Design the cover for a 4 litre water tank that is carried by hand between a cleaning dock and the sink, and is opened for every filling. The tank's rim measures 184 × 150 mm outside with 16 mm corners and a 2.8 mm wall; at the middle of each short side an ear 14 mm wide and 2.8 mm thick rises from the rim, and the folded carrying handle comes to rest 2.5 mm above it. The handle turns on screws in the ears, 7 mm above the rim, and can swing right over from front to back; its ends stand inside the ears and reach 8.3 mm inward from them. A pump draws water out at the bottom, so air must get in, the contents may be dirty water with detergent, and two tanks in each of 200,000 docks make 400,000 covers a year.

Detergent and daily handling suit polypropylene, and the volume suits a simple two-part mould with no side cores.

The plate is 2.5 mm thick, so the folded handle lies on it and keeps it down. Its outline follows the tank's rim. Two notches, 14.8 mm wide and 3.1 mm deep, clear the ears by 0.3 to 0.4 mm and stop the lid from going on askew.

A 6 mm deep skirt plugs into the tank with 0.35 mm of play all round. It locates the lid and holds back splashes. There is no seal and no catch: the pump needs air, and the front should open with one hand. The price is that a full tank leaks if it tips over. The skirt is a hollow rim, 1.8 mm thick at its lower edge and 1.9 mm where it meets the plate. That is 76% of the plate, where 50 to 60% is usual, so a faint sink line may show above it; it costs only looks.

A stiff lid would not come off: the handle's ends stand over the plate and would stop it after less than 2 mm, however the handle is swung, and the skirt needs 6 mm. So a hinge runs across the lid's full width, 12 mm in front of the handle's pivots. It is a web of the same polypropylene, 0.4 mm thick and 2 mm long, over a groove that parts the skirt. A rib behind the groove, as deep as the skirt and 1.5 mm thick at the plate, stiffens the edge.

The lid goes on before the handle, and its rear stays under the handle's ends. With the handle swung back, the front swings up past upright until it leans on the ears, and opens about 178 × 58 mm for filling. A new hinge may spring it forward again, and then a finger must hold it. Along the front the skirt is only 4 mm deep: at 6 mm its lower edge would swing out by 0.5 mm and catch on the rim, and at 4 mm it swings out by 0.25 mm, within the play.

The front lies flush with the tank's walls and gives fingers no hold there, so a ridge 40 mm long and 7 mm high stands on it, inside the folded handle's bow. The mould's gate lies in the rear part, so that the plastic flows across the hinge and no weld line forms in it, and the hinge is bent once while the lid is still warm, which toughens it.

CAD program (CadQuery, mm):

```python
"""Tank lid with a hinged front, drawn in its place on the tank: z = 0 is the tank's underside, and the rim lies at TANK_HIGH."""

import cadquery as cq

DRAFT, DEEP = 1.0, 0.6  # degrees: usual, and on deep walls and holes
TANK_SIZE = (184, 150)
TANK_HIGH = 174
HINGE_Y, HINGE_THICK = -12, 0.4  # the lid's own hinge; the handle's pivots lie at y = 0


def tank_outline(by=0):
    return cq.Sketch().rect(TANK_SIZE[0] - 2 * by, TANK_SIZE[1] - 2 * by).vertices().fillet(16 - by)


half = TANK_SIZE[0] / 2
plate = (
    cq.Workplane("XY", origin=(0, 0, TANK_HIGH))
    .placeSketch(tank_outline())
    .extrude(2.5)
    .pushPoints([(-half, 0), (half, 0)])
    .rect(2 * 3.1, 2 * 7.4)
    .cutBlind(2.5)
)

skirt = (
    cq.Workplane("XY", origin=(0, 0, TANK_HIGH))
    .workplane(invert=True)
    .placeSketch(tank_outline(3.15))
    .extrude(6, taper=DEEP)
)
inside = (
    cq.Workplane("XY", origin=(0, 0, TANK_HIGH - 6))
    .placeSketch(tank_outline(5))
    .extrude(6, taper=DEEP)
)
# the front of the skirt swings clear of the rim
front = cq.Workplane("XY", origin=(0, -80, TANK_HIGH - 7)).box(190, 15, 3, centered=(True, False, False))

# the ridge that lifts the front
ridge = (
    cq.Workplane("XY", origin=(0, -42, TANK_HIGH + 2.5))
    .placeSketch(cq.Sketch().rect(40, 1.5).vertices().fillet(0.6))
    .extrude(7, taper=DRAFT)
)

# The rear stays under the handle's ends. A rib stiffens its edge, and the groove leaves the hinge as a thin web on top
rib = (
    cq.Workplane("XY", origin=(0, HINGE_Y + 2.5 / 2, TANK_HIGH))
    .workplane(invert=True)
    .rect(2 * 88, 2.5)
    .extrude(6, taper=DEEP)
)
groove = (
    cq.Workplane("XY", origin=(0, HINGE_Y, TANK_HIGH - 7))
    .rect(200, 2 * 1.1)
    .extrude(7 + 2.5 - HINGE_THICK, taper=DEEP)
)

result = plate.union(skirt).cut(inside).cut(front).union(ridge).union(rib).cut(groove)
```
